This link joins the shoulder and elbow of a palletizing robot, 1,200 mm apart. Widths are from its middle plane.

- Shoulder, near side: a reducer's face at 172 mm, with a 100 mm pilot and twelve M16 screws on a 170 mm circle. It gives 11 kN m at peak.
- Shoulder, far side: a ball bearing of 250 mm outside diameter, from 140 to 164 mm.
- Between them a separate crank turns on the same axis, from 84 mm on the far side to 68 mm on the near side. A 200 mm sleeve drives it through the ball bearing, and it reaches out at the link's back, 20° to 160° from the link.
- Elbow: the forearm's hub is 168 mm wide. Each side needs a taper bearing of 110 × 23.75 mm and a seal of 90 × 10 mm. A cap reaches 10 mm in over the bearing, held by eight M8 screws on a 150 mm circle; the far one carries the strut.
- A spring strut pulls 13.5 kN at the elbow, 299.5 mm out on the far side.
- The forearm folds to 20° from the link, on its front. Past the elbow it runs on as a tail, 470 mm to its last pin, which folds to 20° on the link's back; a pad on the tail, 205 mm from the elbow's axis, then needs room between the cheeks.
- Cables run along inside, near the elbow in a 26 mm conduit.
- The turret's cheeks stand at 180 mm.
- The link swings from 42° behind upright to 85° in front of it. Just past each end it meets a 70 mm buffer in the turret, 132 mm out on the near side: behind with its back, in front with a heel under its root, 0.3° past the end. The heel's buffer has its face on a line from the shoulder's axis to the rear, 30° below level.
- 200 a year, from a sand foundry.

A crank inside one end and a forearm inside the other make this a box with a fork at each end. Ductile iron, sand-cast over one core, gives that shape in one piece and leaves room for the cables.

At mid-length the box is about 169 mm deep and 248 mm wide, with 11 mm walls. Half the peak torque, 5.5 kN m, bends it there to only 12 MPa, so strength does not set the wall.

The elbow is the hard place. The strut pulls 173 mm outside the middle of the far cheek, which makes 2.3 kN m. The side walls therefore grow from 11 mm at mid-length to nearly 50 mm where they run into the cheeks. The cheeks reach from 88 to 165 mm, which takes bearing, seal and cap spigot and leaves the forearm's hub 4 mm a side.

A scoop of 78 mm radius in the front lets the forearm fold. Two 70 mm holes in each side give access to the cables' clamps.

The model, in CadQuery:

```python
"""Lower arm. x runs from the shoulder's axis to the elbow's, y to the front, z from the middle plane to the near side."""

import math
import cadquery as cq

LOWER_ARM = 1200
RANGE_2 = (-42, 85)
DRAFT = 1.5
LEAD_IN = 0.8
RIM_BREAK = 1
PITCH = {3: 0.5, 4: 0.7, 5: 0.8, 6: 1, 8: 1.25, 10: 1.5, 12: 1.75, 14: 2, 16: 2, 20: 2.5}
TAP_DRILL = {3: 2.5, 4: 3.3, 5: 4.2, 6: 5, 8: 6.8, 10: 8.5, 12: 10.2, 14: 12, 16: 14, 20: 17.5}
HOUSED = 0.04
FLOATING = 0.02  # on the H7 seat of a ball bearing, whose outer ring slides
ELBOW_D = 70
ELBOW_OD = 110
ELBOW_T = 23.75
ELBOW_SEAL_OD = 90
ELBOW_R = 90
ELBOW_IN = 88
ELBOW_OUT = 165
ELBOW_SPIGOT = 10
ELBOW_PCD = 150
RV_FACE = 172
RV_OUT_D = 240
RV_OUT_PCD = 170
RV_PILOT = 100
ROOT_R, ROOT_PLATE, ROOT_SLOT = 160, 137, (-90, 108)
SLEEVE_D = 200
SLEEVE_BEARING_OD = 250
SLEEVE_BEARING_W = 24
ARM_WALL = 11
LOWER_ARM_ROWS = [(0, -152, 140, 160, 22), (100, -142, 124, 157, 22), (200, -114, 104, 148, 22), (300, -94, 92, 137, 22), (400, -83, 88, 129, 22),
                  (500, -79, 89, 125, 22), (600, -78, 91, 124, 22), (700, -78, 92, 124, 22), (800, -78, 92, 125, 22), (900, -79, 92, 128, 22),
                  (1000, -81, 90, 135, 22), (1100, -83, 87, 145, 22), (1200, -84, 84, 152, 22)]
LOWER_ARM_HOLES, LOWER_ARM_HOLE_D = [(480, 6), (765, 6)], 70
ARM_PADS, ARM_PAD_D, ARM_PAD_H, ARM_THREAD = (350, 920), 44, 6, (198, -19)  # on its back and in its side, tapped for the user's fittings
SCOOP_AT, SCOOP_SLANT, SCOOP_R, SCOOP_WINDOW = (850, 92), 33, 78, (70, (70, 140))  # the forearm folds into it
SCOOP_FILL = 15  # from this height over the scoop's floor, its flanks are one with the side walls
ELBOW_SEAT = round(ELBOW_OD - HOUSED, 2)
SLEEVE_SEAT = round(SLEEVE_BEARING_OD + FLOATING, 2)
BUFFER_BLOCK_ANGLE = -30
FORWARD_STOP, ARM_HEEL_R, ARM_HEEL_L = RANGE_2[1] + 0.3, 214, 100
ARM_HEEL_ANGLE = BUFFER_BLOCK_ANGLE - 90 - FORWARD_STOP
SLOPE = math.tan(math.radians(DRAFT))


def polar(r, angle, about=(0, 0)):
    return about[0] + r * math.cos(math.radians(angle)), about[1] + r * math.sin(math.radians(angle))


def circle_of(count, pcd, start=0, about=(0, 0)):
    return [polar(pcd / 2, start + 360 * k / count, about) for k in range(count)]


def belt(circles):
    """A closed line drawn counter-clockwise round circles (x, y, r)."""
    following = circles[1:] + circles[:1]
    normals = []
    for (ax, ay, ra), (bx, by, rb) in zip(circles, following):
        normals.append(math.degrees(math.atan2(by - ay, bx - ax) - math.acos((ra - rb) / math.hypot(bx - ax, by - ay))))
    line = cq.Workplane("XY").moveTo(*polar(circles[0][2], normals[-1], circles[0][:2]))
    for k, (x, y, r) in enumerate(circles):
        come, go = normals[k - 1], normals[k]
        line = line.threePointArc(polar(r, come + (go - come) % 360 / 2, (x, y)), polar(r, go, (x, y)))
        line = line.lineTo(*polar(following[k][2], go, following[k][:2]))
    return line.close()


def slab(circles, low, high, edge=0, parting=0):
    """A cast slab inside belt(circles), widest at its parting and drafted both ways from there, with rounded rims."""
    halves = []
    for end in (z for z in (low, high) if z != parting):
        half = belt(circles).extrude(abs(end - parting), taper=DRAFT)
        if edge:
            half = half.faces(">Z").edges().fillet(edge)
        if end < parting:
            half = half.mirror("XY")
        halves.append(half.translate((0, 0, parting)))
    return halves[0].union(halves[1]) if halves[1:] else halves[0]


def spun(profile):
    """A solid of revolution about Z from corners (r, z); a third number is a corner's radius."""
    points = [p[:2] for p in profile]
    sketch = cq.Sketch().polygon([*points, points[0]])
    for r, z, radius in (p for p in profile if len(p) == 3):
        sketch = sketch.vertices(cq.selectors.NearestToPointSelector((r, z, 0))).fillet(radius).reset()
    return cq.Workplane("XZ").placeSketch(sketch).revolve(360, (0, 0, 0), (0, 1, 0))


def boss(r, low, high, edge=4, parting=0, at=(0, 0)):
    """A round cast boss, drafted both ways from its parting."""
    end = lambda z: (r - abs(z - parting) * SLOPE, z, edge) if edge and z != parting else (r - abs(z - parting) * SLOPE, z)
    return spun([(0, low), end(low), *[(r, parting)] * (low < parting < high), end(high), (0, high)]).translate((*at, 0))


def flowing(rows, wall=0, sides=None):
    """A smooth box girder through rows, drafted from z = 0; with wall, the room inside it."""
    wires = []
    for k, (x, y0, y1, half, r) in enumerate(rows):
        y0, y1, half, r = y0 + wall, y1 - wall, sides[k] if sides else half - wall, r - wall / 2
        lean, mid, deep = (half - r) * SLOPE, (y0 + y1) / 2, (y1 - y0) / 2
        a, n = deep - lean - r, math.sqrt(0.5) * r
        section = cq.Workplane("YZ", origin=(x, 0, 0)).moveTo(mid + deep, 0)
        for s in (1, -1):
            p = lambda y, z: (mid + s * y, s * z)
            section = (
                section.lineTo(*p(a + r, half - r))
                .threePointArc(p(a + n, half - r + n), p(a, half))
                .lineTo(*p(-a, half))
                .threePointArc(p(-a - n, half - r + n), p(-a - r, half - r))
                .lineTo(*p(-deep, 0))
            )
        wires.append(section.close().val())
    return cq.Workplane(obj=cq.Solid.makeLoft(wires))


def blend(casting, radius):
    """Rounds the sharp inside corners of the casting that is being built."""
    solid, corners = casting.solids().val(), []
    for edge in solid.Edges():
        faces = edge.ancestors(solid, "Face").Faces()
        if len(faces) == 2:
            middle = edge.positionAt(0.5)
            turn = faces[0].normalAt(middle).normalized() - faces[1].normalAt(middle).normalized()
            if turn.Length > 0.3 and solid.isInside(middle + turn.normalized() * 0.2):
                corners.append(edge)
    return casting.newObject(corners).fillet(radius)


def tapped(size, depth):
    """A blind tapped hole down from z = 0, drilled three pitches deeper than the thread."""
    r, floor = TAP_DRILL[size] / 2, -(depth + 3 * PITCH[size])
    return spun([(0, 1), (size / 2, 1), (size / 2, -depth), (r, -depth), (r, floor), (0, floor - 0.6 * r)])


def seat(steps):
    """A stepped bore, (diameter, depth) by steps, with a lead-in at its mouth."""
    r = steps[0][0] / 2
    profile, top = [(0, 0), (r + LEAD_IN, 0)], -LEAD_IN
    for d, depth in steps:
        profile += [(d / 2, top), (d / 2, -depth)]
        top = -depth
    return spun([*profile, (0, top)])


def flank(rows, x, column):
    """One size of a flowing girder between its rows."""
    a, b = next((a, b) for a, b in zip(rows, rows[1:]) if a[0] <= x <= b[0])
    return round(a[column] + (b[column] - a[column]) * (x - a[0]) / (b[0] - a[0]), 1)


def arm_pad():
    return spun([(0, -ARM_PAD_H - 5), (ARM_PAD_D / 2 + 4, -ARM_PAD_H - 5), (ARM_PAD_D / 2 - 2, -1, 3), (0, 0)])


def lower_arm_shell():
    heel = [(ARM_HEEL_R - 3, -3, 3), (ROOT_R - 30, -3, 3), (ROOT_R - 50, 8 - ARM_HEEL_L, 8), (ARM_HEEL_R - 10, -20, 8)]
    shell = (
        flowing(LOWER_ARM_ROWS)
        .union(spun([(0, 0), (ROOT_R + 2, 0), (ROOT_R - 2, RV_FACE - 8, 8), (0, RV_FACE - 8)]))
        .union(boss(ELBOW_R + 4, 0, ELBOW_OUT, 0, 0, (LOWER_ARM, 0)))
        .cut(cq.Workplane("XY", origin=(LOWER_ARM / 2, 0, -200)).box(2000, 800, 400))
    )
    shell = (
        blend(shell, 8)
        .mirror("XY", union=True)
        .union(boss(RV_OUT_D / 2 + 1, RV_FACE - 9, RV_FACE, 0, RV_FACE - 9))
        .union(boss(ROOT_R - 15, 4 - RV_FACE, 9 - RV_FACE, 0, 9 - RV_FACE))
    )
    for x in ARM_PADS:
        pad = arm_pad().rotate((0, 0, 0), (1, 0, 0), 90)
        shell = shell.union(pad.translate((x, flank(LOWER_ARM_ROWS, x, 1) - ARM_PAD_H, 0)))
    stop = slab(heel, ROOT_SLOT[1] - 2, RV_FACE - 8, 0, ROOT_SLOT[1] - 2)
    return shell.union(stop.rotate((0, 0, 0), (0, 0, 1), ARM_HEEL_ANGLE))


SCOOP = cq.Plane((*SCOOP_AT, 0), (0, 0, -1), (*polar(1, -SCOOP_SLANT), 0))  # z runs down the scoop's floor
SCOOP_FLOOR = cq.Plane(SCOOP.origin, SCOOP.xDir, SCOOP.yDir * -1)  # y runs down the scoop's floor


def lower_arm_core():
    """The hollow, the two forks and the side holes, with their prints."""
    sides = [130, 128, 126, 121, 116, 114, 113, 112, 102, 88, 82]  # the walls grow into the elbow's cheeks, which the spring strut bends
    root = [(185, 150, 20), (-190, 190, 20), (-190, -190, 20), (295, -190, 20), (295, -80, 20)]
    elbow = [(1320, 130, 30), (1000, 130, 30), (1010, -130, 30), (1320, -130, 30)]  # its back is open for the tail's pad
    core = flowing(LOWER_ARM_ROWS[:11], ARM_WALL, sides)
    end = cq.Solid.extrudeLinear(core.faces(">X").val(), cq.Vector(15, 0, 0))
    width, (near, far) = SCOOP_WINDOW
    core = (
        core.union(cq.Workplane(obj=end))
        .cut(cq.Workplane(SCOOP).workplane(offset=-150).center(0, SCOOP_R).circle(SCOOP_R + ARM_WALL).extrude(450))
        .cut(cq.Workplane(SCOOP).center(0, SCOOP_FILL).box(800, 800, 3000, centered=(True, False, True)))
        .union(cq.Workplane(SCOOP).workplane(offset=-60).center(0, SCOOP_R).circle(SCOOP_R).extrude(245))
        .union(cq.Workplane(SCOOP_FLOOR).center(0, (near + far) / 2).slot2D(far - near + width, width, 90).extrude(30, both=True))
        .union(boss(ROOT_R - 12, -ROOT_PLATE + 2, ROOT_PLATE, 8))
        .union(slab(root, *ROOT_SLOT, 8))
        .union(slab(elbow, -ELBOW_IN, ELBOW_IN, 12))
    )
    for at in LOWER_ARM_HOLES:
        core = core.union(boss(LOWER_ARM_HOLE_D / 2 + 3, -160, 160, 0, at=at))
    return (
        core.union(boss(SLEEVE_D / 2 + 14, -RV_FACE - 30, -100, 0, -100))
        .union(boss(RV_PILOT / 2 - 5, 100, RV_FACE + 30, 0, 100))
        .union(boss(ELBOW_D / 2 + 4, -ELBOW_OUT - 30, ELBOW_OUT + 30, 0, at=(LOWER_ARM, 0)))
    )


arm = lower_arm_shell().cut(lower_arm_core())

# the shoulder's gear and sleeve bearing
arm = (
    arm.cut(seat([(RV_PILOT, 8)]).translate((0, 0, RV_FACE)))
    .cut(
        cq.Workplane("XY", origin=(0, 0, ROOT_PLATE - 1))
        .polarArray(RV_OUT_PCD / 2, 15, 360, 12)
        .circle(8)
        .extrude(RV_FACE - ROOT_PLATE + 2)
    )
    .cut(
        seat([(SLEEVE_SEAT, SLEEVE_BEARING_W + 5), (SLEEVE_BEARING_OD - 14, 36)])
        .mirror("XY")
        .translate((0, 0, 4 - RV_FACE))
    )
)

# both ends of the elbow: bearing seat, broken rim and tapped holes
depth = ELBOW_SPIGOT + ELBOW_T + 1.25
rim = ELBOW_R + 4 - ELBOW_OUT * SLOPE
elbow_end = seat([(ELBOW_SEAT, depth), (ELBOW_SEAL_OD, depth + 11), (ELBOW_D + 10, ELBOW_OUT - ELBOW_IN + 1)]).union(
    spun([(rim - RIM_BREAK - 1, 1), (rim + 1, -RIM_BREAK - 1), (rim + 1, 1)])
)
for x, y in circle_of(8, ELBOW_PCD, 22.5):
    elbow_end = elbow_end.union(tapped(8, 18).translate((x, y, 0)))
elbow_end = elbow_end.translate((LOWER_ARM, 0, ELBOW_OUT))
arm = arm.cut(elbow_end).cut(elbow_end.mirror("XY"))

# inside, by the side holes
for x, _ in LOWER_ARM_HOLES:
    y = flank(LOWER_ARM_ROWS, x, 1) + ARM_WALL + 1.5
    arm = arm.cut(cq.Workplane("XZ", origin=(x, y, 0)).circle(4).extrude(ARM_WALL + 4))

# the user's threads
for x in ARM_PADS:
    y = flank(LOWER_ARM_ROWS, x, 1) + ARM_WALL + 3
    arm = arm.cut(cq.Workplane("XZ", origin=(x, y, 0)).circle(5).extrude(ARM_WALL + ARM_PAD_H + 4))
side = flank(LOWER_ARM_ROWS, ARM_THREAD[0], 3)
arm = arm.cut(cq.Workplane("XY", origin=(*ARM_THREAD, side - 2 * ARM_WALL - 3)).circle(5).extrude(2 * ARM_WALL + 4))

result = arm
```
